Each leg of a spraying drone is an upright tube that ends below the frame's floor plate. A separate piece joins the two, so that the welded landing gear can be taken off.

- Tube: 18 mm outside, 2 mm wall, square end 6 mm below the plate. An M4 x 12 screw enters through a 4.5 mm hole in its outward side, 10 mm below the end.
- Plate: 2 mm thick, with two 4.5 mm holes 24 mm inward from the leg's axis and 7 mm either side. M4 x 8 screws come down through them.
- The tank's roof is 10 mm below the plate.
- A hard landing on two feet pushes each leg up with 164 N and sideways at its top with 180 N.
- In flight the full tank hangs from the legs and pulls each one down with up to 40 N.
- Fertiliser and rinse water get in. 1,200 a year.

The upward push should go from the tube's end straight into the plate, not through a screw. So the piece has a 6 mm flange that fills the gap between them, and stays 4 mm above the tank's roof.

Below it a spigot, 13.7 mm across and 20 mm long, goes into the 14 mm bore. It takes the 180 N sideways, and its 0.3 mm of play lets a welded frame with four legs go together by hand. A 0.8 mm chamfer helps it start. The M4 cross hole, halfway down the spigot, takes the screw that carries the 40 N pull.

Seen from above, the flange is a 22 mm disc drawn out to two 10 mm ears for the plate's screws. The screws pass 2 mm of plate and use the full 6 mm of thread without showing below. I mill it from 6061, because flange and spigot are one solid piece with threads in two directions, and anodise it.

CAD program (build123d, mm):

```python
"""Leg plug."""

import math
from build123d import *

LEG_D = 18
LEG_WALL = 2
PLUG_FLANGE, PLUG_L, PLUG_PLAY, PLUG_R, PLUG_EAR_R, PLUG_SCREWS, LEG_SCREW_DOWN = 6, 20, 0.3, 11, 5, [(-24, -7), (-24, 7)], 10
DOWN = (Align.CENTER, Align.CENTER, Align.MAX)


def belt_round(circles):
    """The outline of a band drawn round circles (x, y, radius), listed anticlockwise."""
    normals = [math.degrees(math.atan2(b[1] - a[1], b[0] - a[0]) - math.acos((a[2] - b[2]) / math.dist(a[:2], b[:2]))) for a, b in zip(circles, circles[1:] + circles[:1])]
    with BuildSketch() as band:
        with BuildLine():
            arcs = [CenterArc(c[:2], c[2], normals[k - 1], (normals[k] - normals[k - 1]) % 360) for k, c in enumerate(circles)]
            for a, b in zip(arcs, arcs[1:] + arcs[:1]):
                Line(a @ 1, b @ 0)
        make_face()
    return band.sketch


TO_X = Rot(0, 90, 0)
PLUG_D, PLUG_LEAD_IN = LEG_D - 2 * LEG_WALL - PLUG_PLAY, 0.8


def plug_flange():
    return belt_round([(0, 0, PLUG_R), *((x, y, PLUG_EAR_R) for x, y in PLUG_SCREWS[::-1])])


with BuildPart() as plug:
    extrude(plug_flange(), PLUG_FLANGE)
    Cylinder(PLUG_D / 2, PLUG_L, align=DOWN)
    chamfer(plug.edges().group_by(Axis.Z)[0], PLUG_LEAD_IN)
    with Locations(*PLUG_SCREWS, Pos(0, 0, -LEG_SCREW_DOWN) * TO_X):
        Hole(4 / 2)

result = plug.part
```
